Drone motors stand on round pods at the ends of two booms, and each pod's open end has to be closed and streamlined.
- The pod's end face is ⌀21.8. A spigot on it, ⌀19.4 and 2 mm long, enters the cap, which is bonded on.
- The airstream runs along the pod's axis at 18 m/s; some caps point into it and some away from it.
- The cap may extend up to 40 mm from the end face. A propeller turns above, 34 mm over the axis.
- It bears no load but the air and knocks in handling.
- It sits at the far end of a boom, so it should be light.
- Four per aircraft: 200 a year.

With no load to carry, this is a light fairing: a bullet 30 mm long that grows from a blunt tip to the pod's ⌀21.8, with a smooth curve that works pointing forward or aft.

The wall is about 0.9 mm. At the open end that gives a bore of nearly 20 mm, which slips over the ⌀19.4 spigot with 0.2 to 0.3 mm all round for glue. The spigot centres the cap, so it needs no screws or lugs of its own.

The last 2.6 mm of the tip is solid. It takes the knocks, and it backs the shallow line scribed round the tip.

Laser-sintered PA12 suits a small hollow dome: the open end lets the powder out, no supports are needed inside, and 200 caps fill corners of builds that run anyway.

The part in CadQuery (millimetres):

```python
"""Pod cap."""

import math

import cadquery as cq

WALL = 0.8
SCRIBE_DEPTH = 0.25
POD_R = 10.9
POD_END = -19.5
BULLET_TIP = -49.5
BULLET = [(-48.5, 3.2), (-44.5, 5.7), (-39.5, 7.7), (-32.5, 9.5), (-25.5, 10.5), (POD_END, POD_R)]  # (y from the motor, radius)


def bullet(depth):
    side = [(r - depth * 1.15, y + depth * (k == 0)) for k, (y, r) in enumerate(BULLET)]
    tip = BULLET_TIP + depth
    # the nose is an arc square to the axis at the tip
    x, y = side[0]
    half = math.atan2(y - tip, x)
    nose_r = x / math.sin(2 * half)
    middle = (nose_r * math.sin(half), tip + nose_r * (1 - math.cos(half)))
    return (
        cq.Workplane("XY")
        .moveTo(0, tip)
        .threePointArc(middle, side[0])
        .spline(side[1:], includeCurrent=True)
        .lineTo(0, POD_END)
        .close()
        .revolve(360, (0, 0, 0), (0, 1, 0))
    )


# the tip is solid under its line
solid_tip = (
    cq.Workplane("XY")
    .box(2 * POD_R, BULLET[0][0] + 2 * WALL - BULLET_TIP, 2 * POD_R, centered=(True, False, True))
    .translate((0, BULLET_TIP, 0))
)
inside = bullet(WALL).cut(solid_tip)

# the line round the tip
ring = (
    cq.Workplane("XY")
    .moveTo(BULLET[0][1], BULLET[0][0])
    .circle(SCRIBE_DEPTH)
    .revolve(360, (0, 0, 0), (0, 1, 0))
)

result = bullet(0).cut(inside).cut(ring)
```
